Two short axles carry a tipping hopper, one on each side. Distances run outward from the centre line of the hopper's corner post.

The post is a 20 mm square steel tube with a 1.5 mm wall and a 12.1 mm hole through both side walls. The fixed bearing is a plastic block, from 37 to 67 mm out, with a 16.2 mm bore.

- Swing through 70 degrees, a few times an hour, without grease.
- Carry 1,350 N in any direction across the axis, at the middle of the block.
- Keep the hopper centred between the two blocks with about 1 mm of play at each side.
- Do not stand out inside the post, where the hopper's tub lies.
- Resist rain and grit.

Yearly quantity: 400.

Three diameters on one axis call for a turned piece. Stainless steel 304 bar is strong enough and can be welded to the post.

A 12 mm spigot, 20 mm long, goes through both walls and ends flush inside. It squares the axle to the post before welding. Next comes a 19 mm shoulder against the post's outer face, with the weld round it. The load acts 42 mm from there, so the root sees 57 N m. On the 19 mm section that is 84 MPa. The spigot alone would see 334 MPa and bend, so the weld matters.

The shoulder ends at 36 mm, 1 mm short of the block, and so centres the hopper. The 16 mm journal runs from there to 68 mm, through the whole block. The pressure on the plastic is 1350 / (16 × 30) = 2.8 MPa, low enough to run dry.

Rain decides the material. Grey paint protects the shoulder and the weld but cannot protect the journal. There, 80 µm of paint would make 16.16 mm, which nearly fills the 16.2 mm bore, and grit would soon rub it off. S355 would then rust and wear the plastic. Zinc would rub off too, so the axle is turned from stainless steel 304 and welded with 309L filler. This steel yields at 190 MPa, over twice the 84 MPa at the root. The axle is painted after welding, with the journal masked.

CAD program (build123d, mm):

```python
"""Tip stub."""

from functools import cache
from build123d import *

MID = 30
FRAME_Y = 518
FRAME_IN = FRAME_Y - MID / 2
HOPPER_Y = 466


def outline(points, r=0, plane=Plane.XY):
    with BuildSketch(plane) as shape:
        with BuildLine():
            Polyline(*points, close=True)
        make_face()
        if r:
            fillet(shape.vertices(), r)
    return shape.sketch


def turned(profile, mode=Mode.ADD):
    """A profile of (radius, z) revolved about Z."""
    revolve(outline(profile, plane=Plane.XZ), Axis.Z, mode=mode)


@cache
def make_tip_stub():
    shoulder = FRAME_IN - 1 - HOPPER_Y
    with BuildPart() as stub:  # stainless steel 304, welded with 309L; the 16 mm journal stays free of paint
        turned([(0, -10), (5.5, -10), (6, -9.5), (6, 10), (9.5, 10), (9.5, shoulder), (8, shoulder), (8, shoulder + 31), (7, shoulder + 32), (0, shoulder + 32)])
    return stub.part


result = make_tip_stub()
```
